A sensor lead of 4 mm runs down a stacker's mast beside a box-section steel post with 3 mm walls, and needs something to be tied to at any height, so that it never sags into the lift. The post stands 920 tall between two cross plates, the lead hangs 9 from the post's side and 6 in front of the face on which this part lies, and the moving mast passes 30 behind that face. The face is the back of a third cross plate, which spans 550 to 580 above the lower one; the lead comes from a sensor just under it. Loads are only the cable's weight and shaking on rough floors; 200 a year, indoors.

All this asks for is a row of holes for cable ties. A flat strip does it: 3 mm mild steel S235, laser-cut, the same thickness as the post's wall, so the two weld together evenly along the edge.

It is 920 long and fills the height between the plates. It is 22 wide, so its middle lies 11 from the post, almost behind the lead at 9. Lying flat on its face it takes 3 of the 30 in front of the moving mast, which leaves 27 for the ties' loops.

Thirty slots of 11 x 13 follow at a pitch of 30. From the lowest slot up to the lead's start a tie is never more than 15 from where it is wanted, and 17 of steel remains between slots. The nineteenth slot, 565 up, is shut by the third plate and takes no tie, but the lead starts below it. The slots' corners are rounded 3, but that alone doesn't spare the ties: they bend over the edges between face and cut, which the laser leaves sharp. So the slots and the strip's free long edge are deburred on both faces before welding.

The model, in CadQuery:

```python
"""Cable rail."""

import cadquery as cq

MAST_TOP = 2095
TIE_T = 30
TOP_TIE_T = 25
LOWER_TIE_Z = 1120
TOP_TIE_Z, LOWER_TIE_TOP = MAST_TOP - TOP_TIE_T, LOWER_TIE_Z + TIE_T
STRIP_W, STRIP_T, STRIP_PITCH = 22, 3, 30

POST_L = TOP_TIE_Z - LOWER_TIE_TOP


def make_cable_rail():
    """Slotted for cable ties, beside the left post."""
    slots = (
        cq.Workplane("XY", origin=(0, POST_L / 2, 0))
        .rarray(STRIP_PITCH, STRIP_PITCH, 1, POST_L // STRIP_PITCH)
        .rect(11, 13)
        .extrude(STRIP_T)
        .edges("|Z")
        .fillet(3)
    )
    strip = cq.Workplane("XY").box(STRIP_W, POST_L, STRIP_T, centered=(True, False, False))
    return strip.cut(slots)


result = make_cable_rail()
```
